- Transfers the push of a ball nut to the carriage of a vertical lift.
- Datum: lift at its bottom; screw axis x = 0, y = 117; y to the rear, z up.
- Nut: body 28 mm across; flange below with its upper face at z = 215; four M5 screws on a 19 mm radius, at 45° to the axes.
- Carriage: front face y = 175, 10 mm thick, two M6 screws from behind at x = ±8, z = 230.
- Between them stands a wall, y 141.5 to 147.5, with a slot 36 wide. At the bottom stop the bracket sinks 4 mm further; the slot ends at z = 208, with corners of 7 mm radius.
- Proximity switches with a 3 mm range on any metal stand at x = 28, y 131.5 to 141.5, and sense at the middle of that face.
- Force: 600 N peak, up or down.
- 10 a year, indoors.

The nut sits 58 mm ahead of the carriage, so 600 N makes 35 Nm at the joint. A tongue 30 wide and 30 high carries that at 7.7 MPa. The two M6 screws lie at mid-height, 15 mm from the edge it would pry over: about 1,160 N each, far below their preload. The tongue has 3 mm to the slot on each side, but the 5 mm fillets at its root come within 1.8 mm of the wall's front edges. At the bottom stop it has 3 mm below, but only about 0.8 mm between these fillets and the slot's rounded corners. It still clears.

Ahead of the wall the body widens to 52 mm. Its side at x = 26 passes the switches at 2 mm, but ends at y = 135, where the corner's 4 mm radius begins. At the switches' middle, y = 136.5, the gap is 2.3 mm: inside their range, but hardly less than the 2.4 mm (81% of it) that can be counted on. The corner's radius should be 1 mm, which keeps the 2 mm there.

The nut's bore is 29 mm for a 28 mm body. The nut can find its own axis before its screws are tightened, so errors of the bracket's place don't bend the screw, up to the 0.25 mm that M5 screws leave in the flange's 5.5 mm holes. Tilt isn't taken up: the bracket's underside must be milled square to its rear face. About 2 mm of metal remains between this bore and each M5 thread.

It is milled from 6061-T6 bar; a bent sheet would spring under the offset load.

CAD program (FreeCAD, mm):

```python
"""Nut bracket."""

import math
import FreeCAD as App
import Part
from FreeCAD import Vector

COLUMN_Y = 147.5
COLUMN_SECTION = (150, 50, 6)
SEAT = 0.5
WEB_Y = COLUMN_Y - COLUMN_SECTION[2]
CARRIAGE_Y = COLUMN_Y - SEAT + 28
CARRIAGE_T = 10
SCREW_Y = WEB_Y + SEAT - 25
NUT_Z = 215
NUT_BRACKET_H = 30
MAST_Y = CARRIAGE_Y + CARRIAGE_T
UP = Vector(0, 0, 1)
AHEAD = Vector(0, -1, 0)


def outline(corners, z):
    """The flat face at height z inside corners (u, v) or (u, v, radius)."""
    points, arcs = [Vector(c[0], c[1], z) for c in corners], []
    for k, corner in enumerate(corners):
        here = points[k]
        if len(corner) < 3:
            arcs.append((here,))
            continue
        back = (points[k - 1] - here).normalize()
        on = (points[(k + 1) % len(points)] - here).normalize()
        half = back.getAngle(on) / 2
        run = corner[2] / math.tan(half)
        middle = (back + on).normalize() * (run * (1 - math.sin(half)) / math.cos(half))
        arcs.append((here + back * run, here + middle, here + on * run))
    edges = []
    for before, arc in zip(arcs[-1:] + arcs, arcs):
        edges.append(Part.LineSegment(before[-1], arc[0]).toShape())
        if len(arc) == 3:
            edges.append(Part.Arc(*arc).toShape())
    return Part.Face(Part.Wire(edges))


def both(half):
    """A symmetric outline from its half."""
    return [*half, *[(-c[0], *c[1:]) for c in half[::-1] if c[0]]]


def along_z(corners, z0, z1):
    return outline(corners, z0).extrude(Vector(0, 0, z1 - z0))


def rods(points, axis, d, length):
    """Cylinders that start at the points and run along axis: bosses, or holes."""
    return [Part.makeCylinder(d / 2, length, Vector(*p), axis) for p in points]


def flipped(points):
    return [(-p[0], *p[1:]) for p in points]


def pairs(points):
    return [*points, *flipped(points)]


def round_of(radius, angles, centre=(0, 0, 0)):
    return [(centre[0] + radius * math.cos(math.radians(a)), centre[1] + radius * math.sin(math.radians(a)), centre[2]) for a in angles]


CROSS = (45, 135, 225, 315)
NUT_SCREWS = round_of(19, CROSS, (0, SCREW_Y, NUT_Z - 10))
TONGUE_SCREWS = pairs([(8, MAST_Y, NUT_Z + NUT_BRACKET_H / 2)])
NUT_SEAT = 29  # the nut of 28 finds its own place: its screws are tightened with the carriage at the bottom
NUT_BRACKET = [(15, CARRIAGE_Y), (15, SCREW_Y + 22, 5), (26, SCREW_Y + 22, 4), (26, SCREW_Y - 22, 6)]

bracket = along_z(both(NUT_BRACKET), NUT_Z, NUT_Z + NUT_BRACKET_H)
holes = rods([(0, SCREW_Y, NUT_Z - 10)], UP, NUT_SEAT, 50) + rods(NUT_SCREWS, UP, 5, 50) + rods(TONGUE_SCREWS, AHEAD, 6, 28)

result = bracket.cut(holes)
Part.show(result)
```
